The rotor core of an eight-pole servo motor is a pack of thin sheets on a shaft, with magnets glued round it in two rows.

- The core is 62 mm long, 31 mm for each row, made of 124 sheets.
- Shaft: 20.04 mm across, with one straight keyway 3 mm wide whose floor is 8.8 mm from the axis.
- Each row has eight magnets with a curved foot of 15.35 mm radius, 0.05 mm of that being glue. Neighbouring magnets are 1.1 mm apart at the foot and must be held at even spacing while the glue sets.
- The second row must sit 7.5 degrees round from the first, to smooth the torque.
- Peak torque 11.7 Nm.
- Sheets must hold together as packs before they reach the shaft.
- 1,240,000 sheets a year; the maker wants one tool for all of them.

One die has to serve two rows that differ by 7.5 degrees on the same keyway. I put the key 3.75 degrees off the middle of a pole. A pack turned over then has it 3.75 degrees off on the other side, and the two rows differ by 7.5 degrees.

The sheet is 0.5 mm M400-50A, stamped, 30.6 mm across without its ribs. The 20 mm bore is a press fit on the shaft. The key is 2.95 mm wide and 1 mm deep and clears the keyway's floor by 0.2 mm. Even without the press fit, each sheet would carry 11.7/124 = 0.094 Nm, or 10 N on 0.5 mm² of key flank: 20 MPa.

Eight ribs, 0.9 mm wide and 0.6 mm high, stand between the magnets with 0.1 mm of play a side and space them. Four half-sheared pegs, 2 mm across and 0.25 mm high, press into the next sheet and hold the pack together.

CAD program (build123d, mm):

```python
"""Rotor lamination."""

import math
from build123d import *

SHEET = 0.5
INTERLOCK = 0.25
POLES, STAGGER = 8, 7.5
CORE_R, CORE_BORE, RIB = 15.3, 20, (0.9, 0.6)
KEY_WIDTH, KEY_DEPTH, KEY_PLAY = 3, 1, 0.05
ROTOR_INTERLOCK_CIRCLE, ROTOR_INTERLOCK_D = 25.2, 2
ON_ZERO = (Align.CENTER, Align.CENTER, Align.MIN)


def polar(r, angle):
    return r * math.cos(math.radians(angle)), r * math.sin(math.radians(angle))


def rotor_outline():
    """The key stands half the stagger off a pole, so a pack that is turned over gives the second row."""
    with BuildSketch() as outline:
        Circle(CORE_R)
        with PolarLocations(CORE_R, POLES, 90 + STAGGER / 2 + 180 / POLES):
            Rectangle(2 * RIB[1], RIB[0])
        Circle(CORE_BORE / 2, mode=Mode.SUBTRACT)
        with Locations((0, CORE_BORE / 2)):
            Rectangle(KEY_WIDTH - KEY_PLAY, 2 * KEY_DEPTH)
    return outline.sketch


ROTOR_INTERLOCKS = [polar(ROTOR_INTERLOCK_CIRCLE / 2, 45 + 90 * k) for k in range(4)]

with BuildPart() as lamination:
    extrude(rotor_outline(), SHEET)
    with Locations(*[(*p, SHEET) for p in ROTOR_INTERLOCKS]):
        Cylinder(ROTOR_INTERLOCK_D / 2, INTERLOCK, align=ON_ZERO)
    with Locations(*ROTOR_INTERLOCKS):
        Cylinder(ROTOR_INTERLOCK_D / 2, INTERLOCK, align=ON_ZERO, mode=Mode.SUBTRACT)

result = lamination.part
```
